- What it does: gives grip between an AGV's aluminium load plate and the steel stands it lifts.
- Datum: the load plate's centre. The plate is 750 × 950 mm with corners of radius 170 mm.
- A camera looks up through a 260 mm hole in the plate's middle.
- Twelve countersunk screws, heads 18 mm across and flush, lie evenly spaced on a 380 mm circle, four of them on the plate's two centre lines. They must stay reachable.
- Lowered, the plate's top passes 8 mm under the stands' rails. At least 4 mm must remain.
- Load: 1000 kg, at worst on two steel beams 40 mm wide across the plate's ends, each touching about 600 mm. Stops at 1.5 m/s².
- Indoors, with some oil and water.
- 400 a year.

A stop at 1.5 m/s² asks for a friction of only 1.5/9.81 = 0.15, but steel on painted aluminium may fall below that when oily. Nitrile rubber stands oil and grips better.

At 3 mm it leaves 5 mm under the rails. Two narrow beams press it with 9810/(2 × 40 × 600) = 0.2 MPa, which a thin solid sheet bears with little squeeze.

The mat is one piece, 740 × 940 mm with corners of radius 165 mm. It stays 5 mm inside the plate's edge all round, so that a slightly crooked bond leaves no lip for a stand to catch. The middle hole is 270 mm, again 5 mm back, and keeps rubber out of the camera's view.

Twelve holes of 20 mm clear the screw heads, so the plate can come off with the mat still bonded to it. A steel-rule die cuts outline and holes in one stroke, and keeps the holes in step with the screws.

The part in OpenSCAD (millimetres):

```openscad
// Mat.

$fn = 96;

MAT_T = 3;
PLATE = [750, 950];
PLATE_R = 170;
PLATE_HOLE = 260;
OUTER_PCD = 380;
OUTER_SCREWS = 12;

eps = 0.01;

module circle_of(diameter, count, start = 0) {
    for (k = [0 : count - 1])
        rotate([0, 0, start + 360 * k / count])
            translate([diameter / 2, 0, 0])
                children();
}

module bore(diameter, z0, z1) {
    translate([0, 0, z0 - eps])
        cylinder(d = diameter, h = z1 - z0 + 2 * eps);
}

module pad(width, depth, radius, z0, z1) {
    translate([0, 0, z0])
        linear_extrude(height = z1 - z0)
            offset(r = radius)
                square([width - 2 * radius, depth - 2 * radius], center = true);
}

difference() {
    pad(PLATE[0] - 10, PLATE[1] - 10, PLATE_R - 5, 0, MAT_T, $fn = 256);
    bore(PLATE_HOLE + 10, 0, MAT_T, $fn = 256);
    circle_of(OUTER_PCD, OUTER_SCREWS)
        bore(20, 0, MAT_T);
}
```
